The lifting head of an underwater dredger hangs on fork-shaped brackets on the front wall of its valve box. This piece is the inner side of one fork. From the head's pivot, rearward and up, the wall stands at 273 mm and is backed by a stiffener at -26 mm. Two 20 mm pins pass through: the pivot itself, and a lift cylinder's base pin at (32, 171). A 3 mm cap joins this side to the outer one, 151 to 154 mm up. The cylinder's two 13 mm hoses must cross to the middle of the machine about 195 mm behind the pivot, at heights of 57 and 110 mm, with room to flex. With its oil locked, the cylinder pushes with 26 kN, half of it on this side. It works in silty water; 120 a year.

Both pin holes and the joint with the wall can lie in one plane, so the bracket is a flat plate, cut by laser from 7.94 mm S355. Even without the boss welded on beside it, the cylinder's pin would bear on it with only 13,000 / (20 x 7.94) = 82 MPa.

The lower edge runs at -26 mm, where the stiffener backs the wall. The upper edge runs at 156 mm, just above the cap, which leaves a step for its weld. Round each pin the plate ends in a lobe of 26 mm radius, with 16 mm of steel outside the hole. The front edge between the lobes is hollowed to a radius of 128 mm.

The hoses pass through a window of 150 x 92 mm with 20 mm corners. It leaves 33 mm of plate above, 57 mm below and 39 mm toward the wall. Its length gives the hoses their slack in the bend. The laser leaves its edges sharp, and the upper hose flexes only 156 - 33 - 110 - 6.5 = 6.5 mm below one of them. A hose that chafes through can let the head drop, so the window's edges are rounded to 2 mm on both faces before the plate is welded in.

Welding pulls the fork out of line, so the pin holes are opened and reamed together with the other side afterwards. The program shows them finished, at 20 mm; the laser must cut them at 17 mm, to leave 1.5 mm all round for this.

CAD program (FreeCAD, mm):

```python
"""Inner cheek."""

import FreeCAD as App
import Part
from FreeCAD import Vector
from math import acos, asin, atan2, cos, degrees, radians, sin


def polar(radius, angle):
    return Vector(radius * cos(radians(angle)), radius * sin(radians(angle)), 0)


def bearing_of(step):
    return degrees(atan2(step.y, step.x))


T8 = 7.94
ORIGIN = Vector(0, 0, 0)
BOX_X = 546
BOX_L = 684
BOX_FRONT = BOX_X - BOX_L / 2
PIVOT = Vector(-69, 397, 0)
BASE_PIN = Vector(-37, 568, 0)
CHEEK_TOP = 553
CHEEK_BOTTOM = 371
LOBE_R = 26
INNER_CHEEK_T = T8
WAIST, WAIST_R = Vector(-158, 503, 0), 128
PIN_D = 20
HOSE_WINDOW, HOSE_WINDOW_SIZE = Vector(90, 474, 0), (150, 92)  # in the inner cheeks
WINDOW_EDGE_R = 2  # on both faces, so that the hoses don't chafe


def waist_corner(centre, side):
    """Where the waist's arc meets the lobe round centre; side: 1 or -1, anticlockwise or clockwise of the waist's centre."""
    step = WAIST - PIVOT - centre
    spread = degrees(acos((LOBE_R**2 + step.Length**2 - WAIST_R**2) / (2 * LOBE_R * step.Length)))
    return centre + polar(LOBE_R, bearing_of(step) + side * spread)


def cheek():
    """A cheek's outline from the hood's pivot."""
    base = BASE_PIN - PIVOT
    waist = WAIST - PIVOT
    hollow, hollow_r = Vector(4, CHEEK_TOP + 9, 0) - PIVOT, 9
    front_bottom = Vector(BOX_FRONT, CHEEK_BOTTOM, 0) - PIVOT
    front_top = Vector(BOX_FRONT, CHEEK_TOP, 0) - PIVOT

    # the line between the hollow and the base pin's lobe touches both
    step = base - hollow
    normal = bearing_of(step) - degrees(asin((hollow_r + LOBE_R) / step.Length)) - 90
    hollow_start = hollow + polar(hollow_r, 270)
    hollow_end = hollow + polar(hollow_r, normal + 180)
    lobe_start = base + polar(LOBE_R, normal)

    waist_top = waist_corner(base, 1)
    waist_bottom = waist_corner(ORIGIN, -1)
    pivot_end = polar(LOBE_R, 270)

    edges = [
        Part.LineSegment(front_bottom, front_top),
        Part.LineSegment(front_top, hollow_start),
        Part.Arc(hollow_start, hollow + polar(hollow_r, 240), hollow_end),
        Part.LineSegment(hollow_end, lobe_start),
        Part.Arc(lobe_start, base + polar(LOBE_R, 150), waist_top),
        Part.Arc(waist_top, waist + polar(WAIST_R, 0), waist_bottom),
        Part.Arc(waist_bottom, polar(LOBE_R, 180), pivot_end),
        Part.LineSegment(pivot_end, front_bottom),
    ]
    return Part.Face(Part.Wire([edge.toShape() for edge in edges]))


piece = cheek().extrude(Vector(0, 0, INNER_CHEEK_T))
for centre in (ORIGIN, BASE_PIN - PIVOT):
    piece = piece.cut(Part.makeCylinder(PIN_D / 2, INNER_CHEEK_T + 2, centre - Vector(0, 0, 1)))

# the cylinder's hoses turn inward here, and have their slack in that bend
window_x, window_y = HOSE_WINDOW_SIZE
window_centre = HOSE_WINDOW - PIVOT
window = Part.makeBox(window_x, window_y, INNER_CHEEK_T + 2, window_centre - Vector(window_x / 2, window_y / 2, 1))
window = window.makeFillet(20, [e for e in window.Edges if e.BoundBox.ZLength > 1])
piece = piece.cut(window)

# the window's edges, not the pin holes'
window_edges = [
    e for e in piece.Edges
    if e.BoundBox.ZLength < 0.1
    and abs(e.CenterOfMass.x - window_centre.x) < window_x / 2 + 0.1
    and abs(e.CenterOfMass.y - window_centre.y) < window_y / 2 + 0.1
]
piece = piece.makeFillet(WINDOW_EDGE_R, window_edges)

result = piece
Part.show(result)
```
